Job: the second reduction in the gearbox of a walking toy, between a small fast pinion and a large slow wheel that lie at different heights.

Heights are from the upper face of the gearbox plate.
- Fixed steel pin, 2 mm.
- Driven by a pinion of 10 teeth, module 0.5, shifted outward by 0.3; centre distance 12.4 mm, teeth from 0.45 to 3.5 mm. Ratio 3.9.
- A disc above that pinion starts at 3.5 mm and reaches within 5.4 mm of this gear's axis.
- Drives a wheel of 44 teeth, module 0.5; centre distance 13.65 mm, teeth from 6.3 to 9.3 mm. Ratio 4.4.
- Below that wheel, on the same axis, a disc 12.4 mm across starts at 3.5 mm, and under the disc a hub 6.3 mm across runs down through the plate.
- A case boss ends the room at 10.3 mm.
- About 560 rpm, both directions, up to 11 mN m.
- 100,000 a year, dropped on by hand.

The ratios ask for a wheel of 39 teeth and a pinion of ten, and acetal moulds both as one piece that runs on the pin without a bush.

The wheel is 2.2 mm thick and ends at 2.7 mm, so it passes 0.8 mm under both neighbours' discs. Its tips, 10.25 mm from the axis, clear the hub below the large wheel by 13.65 - 10.25 - 3.15 = 0.25 mm. A recess 1 mm deep in its lower face leaves a 1.2 mm web, which cools more like the teeth do and keeps the rim round.

The pinion is 7.1 mm long because the large wheel lies high up; only 3 mm of it mesh. At 11 mN m its teeth carry 11/2.5 = 4.4 N, about 10 MPa at the root with a form factor of 0.3. The ten teeth are shifted outward, which lessens undercut and leaves 0.95 mm of material between root and bore.

The bore is 2.15 mm and runs the whole length of nearly 10 mm, so the gear stays upright although its two meshes are at different heights. A lead-in at the foot helps it onto the pin.

The model, in build123d:

```python
"""Second gear, about its pin. The upper face of the gearbox plate is at z = -4.8."""

import math
from build123d import *

DRAFT, LEAD = 0.6, 0.5  # defaults, in degrees and mm; this gear's hub and bore have no draft, and its bore sets its own lead-in
MODULE, SHIFT, BACKLASH = 0.5, 0.3, 0.1
PINION_TEETH = 10
SECOND_TEETH = 39
PIN_RUN = 2.15
HUB_D = 4.4
PLATE_LOW = -6.8
PLATE_T = 2
PLATE_TOP = PLATE_LOW + PLATE_T
SECOND_WHEEL = (-4.3, -2.1)
HUB_TOP = 5
Z = Vector(0, 0, 1)


def post(at, way, d, length, draft=DRAFT):
    """A round of diameter d at its start, which narrows by the draft along its way (or widens, if that is negative)."""
    plane, lean = Plane(at, z_dir=way), length * math.tan(math.radians(draft))
    return Solid.make_cone(d / 2, d / 2 - lean, length, plane) if draft else Solid.make_cylinder(d / 2, length, plane)


def turned(*points):
    """A solid of revolution about Z through (radius, height)."""
    return Solid.revolve(Face(Wire.make_polygon([(r, 0, z) for r, z in points])), 360, Axis.Z)


def socket(at, way, d, depth, draft=DRAFT, lead=LEAD):
    """A hole whose mouth has a lead-in."""
    return turned((0, 0), (d / 2 + lead, 0), (d / 2, lead), (d / 2 - (depth - lead) * math.tan(math.radians(draft)), depth), (0, depth)).moved(Plane(at, z_dir=way).location)


def teeth(count, start, end):
    """Involute teeth of 20 degrees, the first on +X; pinions are shifted outward."""
    shift, pitch, alpha = SHIFT * (count < 17), MODULE * count / 2, math.radians(20)
    base, tip, root = pitch * math.cos(alpha), pitch + MODULE * (1 + 0.4 * shift), pitch - MODULE * (1.25 - shift)
    half = (MODULE * (math.pi / 2 + 2 * shift * math.tan(alpha)) - BACKLASH / 2) / (2 * pitch) + math.tan(alpha) - alpha
    start_r = max(base, root)
    flank = [(r, half - math.tan(a := math.acos(min(base / r, 1))) + a) for r in (start_r, (start_r + tip) / 2, tip)]
    edges = []
    for k in range(count):
        def at(r, turn, k=k):
            turn += 2 * math.pi * k / count
            return Vector(r * math.cos(turn), r * math.sin(turn), start)

        up, down = [at(r, -a) for r, a in flank], [at(r, a) for r, a in flank[::-1]]
        floor = [down[-1], *([at(root, flank[0][1]), at(root, -flank[0][1], k + 1)] if root < base else []), at(start_r, -flank[0][1], k + 1)]
        edges += [Edge.make_three_point_arc(*up), Edge.make_line(up[-1], down[0]), Edge.make_three_point_arc(*down), *(Edge.make_line(a, b) for a, b in zip(floor, floor[1:]))]
    return Solid.extrude(Face(Wire(edges)), Z * (end - start))


def recess(count, start, end, hub=HUB_D):
    """The hollow between a wheel's hub and its rim, from its face at start to its web."""
    rim = MODULE * (count / 2 - 1.25) - 1.3
    return turned((hub / 2, start), (rim, start), (rim - 0.1, end), (hub / 2 + 0.05, end))


def bore(foot, d=PIN_RUN, lead=0.3):
    """A gear's bore, with a lead-in at the end that goes on first."""
    return socket((0, 0, foot), Z, d, 20, 0, lead)


low, high = SECOND_WHEEL
with BuildPart() as gear:
    add(teeth(SECOND_TEETH, low, high))
    add(recess(SECOND_TEETH, low, low + 1), mode=Mode.SUBTRACT)
    add([teeth(PINION_TEETH, high, HUB_TOP), post((0, 0, low), -Z, HUB_D, low - PLATE_TOP - 0.05, 0)])
    add(bore(PLATE_TOP + 0.05, lead=0.2), mode=Mode.SUBTRACT)

result = gear.part
```
